Each side of a robot's front bumper needs a mount for the swinging brush frame. Measure from the pivot axis (y aft, z up) and from the robot's centreline (x outward). The bumper is 20 mm square tube at pivot height: a bar across at y 75, which meets a leg running aft at x 110. An M8 threaded rod passes through as the pivot. A 32 wide arm socket swings at x 79 on a 33 long steel sleeve round the rod, and its tail reaches 54 aft. The tail must stop at z -14 with the frame 15° up. At 5° down it stops at z 10, on a 32 x 17 x 4 threaded plate that carries an M6 height screw at y 47. A brace on the rod ends at x 54 and a strut's eye starts at x 104. The screw pushes up with 540 N and the rod down with 600 N, for hours, in wet and frost. Ten a year.

The mount wraps a tube corner, holds a pivot and contains a stop, so one solid PETG print replaces several metal pieces. It is 40 high.

The fork is 33 wide, as the sleeve is long, which gives the arm socket 0.5 each side. Behind it a pocket 28 high leaves a roof and a floor of 6 mm. The threaded plate lies under the roof and spreads the screw's load, and the tail meets plate or floor at the ends of its swing.

Two cheeks of 8.5 carry the rod in 8.3 holes: 600 / (17 x 8) = 4.4 MPa if the rod were smooth. Its thread's crests cover only an eighth of the length, so they start at 35 MPa and bed in. About 0.2 mm deep they bear on 31% of the length, at 14 MPa, about a third of PETG's yield strength. The height screw takes up the sag that this gives the frame. The bumper corner slides into 20.3 slots with a chamfered mouth, and two upright M5 bolts hold it.

The pocket is symmetrical about the pivot's height and the screw's hole runs right through. Turned over, the same print therefore fits the other side.

The model, in CadQuery:

```python
"""Low mount. A fork round a corner of the bumper; its origin is on the pivot."""

import cadquery as cq

TUBE = 20
SOCKET = 32
SOCKET_BORE = 20.3
LEAD_IN = 1
BUMPER_X = 110
BUMPER_Y = -490
PIVOT_Y = -565
STOP_LANDS, STOP_GAP = (40, 54), 28  # each socket's tail swings in a pocket of its mount, so far behind the pivot
HEIGHT_Y = 47
HEIGHT_SCREW = (6, 30)
ARM_X = 79
MOUNT_H = 40
BRACE_HALF = 54
CHEEK_OUT = 104
CHEEK_HOLES = (52, 68)
SIDE_PLAY = 0.5
CLEAR = {2.9: 3.3, 3: 3.4, 4: 4.5, 4.2: 4.5, 5: 5.5, 6: 6.6, 8: 9}
FORK_GAP = SOCKET + 2 * SIDE_PLAY

MOUNT_BOLTS = [(72, BUMPER_Y - PIVOT_Y), (BUMPER_X, BUMPER_Y - PIVOT_Y + 26)]


def block(xs, ys, zs):
    size = [b - a for a, b in (xs, ys, zs)]
    centre = tuple(sum(span) / 2 for span in (xs, ys, zs))
    return cq.Workplane("XY").box(*size).translate(centre)


def about(size, centre=0):
    return centre - size / 2, centre + size / 2


def lead_in(at, inner, width=SOCKET_BORE, height=SOCKET_BORE):
    """Chamfers the mouth of a socket or fork."""
    return (
        cq.Workplane("XY")
        .box(width + 2 * LEAD_IN + 1, 4 * LEAD_IN, height + 2 * LEAD_IN + 1)
        .faces(inner)
        .edges()
        .chamfer(2 * LEAD_IN + 0.5)
        .translate(at)
    )


bar = BUMPER_Y - PIVOT_Y
top = cq.Workplane("XY", origin=(0, 0, MOUNT_H / 2))
side = cq.Workplane("YZ", origin=(130, 0, 0))

mount = (
    cq.Workplane("XY", origin=(0, 0, -MOUNT_H / 2))
    .polyline([(BRACE_HALF, 21), (CHEEK_OUT, 21), (CHEEK_OUT, 34), (130, 44), (130, bar + 36), (92, bar + 36), (BRACE_HALF, bar + 12)])
    .close()
    .extrude(MOUNT_H)
    .edges("|Z")
    .fillet(3)
    .union(block((BRACE_HALF, CHEEK_OUT), (0, 25), about(MOUNT_H)))
    .union(cq.Workplane("YZ", origin=(BRACE_HALF, 0, 0)).circle(MOUNT_H / 2).extrude(CHEEK_OUT - BRACE_HALF))
    .cut(block(about(FORK_GAP, ARM_X), (-MOUNT_H, STOP_LANDS[0]), about(MOUNT_H)))
    .cut(block(about(FORK_GAP, ARM_X), (0, STOP_LANDS[1] + 3), about(STOP_GAP)))
    .cut(block((50, BUMPER_X + SOCKET_BORE / 2), (bar - TUBE / 2, bar + 40), about(SOCKET_BORE)))
    .cut(block((BUMPER_X, 140), (bar + TUBE / 2, bar + 40), about(SOCKET_BORE)))
    .copyWorkplane(side)
    .pushPoints([(y, 0) for y in CHEEK_HOLES])
    .hole(CLEAR[5], 8)
    .cut(cq.Workplane("YZ").circle(8.3 / 2).extrude(140))
    .cut(lead_in((ARM_X, -MOUNT_H / 2, 0), ">Y", FORK_GAP + 2 * LEAD_IN, MOUNT_H))
    .cut(lead_in((BUMPER_X - TUBE / 2, bar + 36, 0), "<Y", SOCKET_BORE + TUBE))
    .copyWorkplane(top)
    .pushPoints(MOUNT_BOLTS)
    .hole(CLEAR[5])
    .copyWorkplane(top)
    .pushPoints([(ARM_X, HEIGHT_Y)])
    .hole(CLEAR[HEIGHT_SCREW[0]])
)

result = mount
```
